- Travels with a slide's head and darkens a fixed slotted photo sensor, so that the control finds its home position.
- Datum: on the edge of the head's deck, midway between two M3 threads 18 mm apart; x along the travel toward the motor, y outward, z up. The deck is 6 mm thick, z from -3 to 3.
- Sensor slot: from y = -1.05 to 2.55, open above at z = -23.5, floor at z = -32.5.
- With the slide at its stop on the motor's side, the sensor's middle is at x = -9.2. The sensor is 6.4 long, and the buffer can yield another 1.5 mm.
- The sensor must be dark from at least 20 mm before that stop right up to it, so that the control always knows which way to go.
- No load. Dry air. 40 a year.

A flat plate does this without a bend, because the sensor's slot lies almost directly below the deck's edge. In 1.5 mm sheet the flag runs in the middle of the 3.6 mm slot, with 1.05 mm free on each side.

The width follows from the sensor's two conditions. At 30 mm the leading edge reaches the sensor's middle 15 + 9.2 = 24.2 mm before the stop. At the stop the trailing edge is still 5.8 mm past it, which covers half the sensor's length and the buffer's 1.5 mm.

The flag is 34 mm high. Its top is flush with the deck, and its lower edge hangs 7.5 mm into the slot and 1.5 mm above the floor.

Two 3.4 mm holes take M3 screws and leave a little play for setting. The corners are rounded to 1 mm for the hands. Laser-cut stainless 304 needs no tool and no coating.

The part in CadQuery (millimetres):

```python
"""Home flag, drawn flat: x is the brief's x, y is the brief's z, and z runs from the outer face (the brief's y = 1.5) in to the deck's edge."""

import cadquery as cq

CLEAR = {2: 2.4, 2.5: 2.9, 3: 3.4, 5: 5.5}
SHEET = 1.5
DECK_T = 6
HOME_FLAG_W, HOME_FLAG_H = 30, 34
HOME_FLAG_HOLES = [(x, 0) for x in (-9, 9)]

flag = (
    cq.Workplane("XY")
    .center(0, (DECK_T - HOME_FLAG_H) / 2)
    .rect(HOME_FLAG_W, HOME_FLAG_H)
    .extrude(SHEET)
    .edges("|Z")
    .fillet(1)
)
holes = cq.Workplane("XY").pushPoints(HOME_FLAG_HOLES).circle(CLEAR[3] / 2).extrude(SHEET)

result = flag.cut(holes)
```
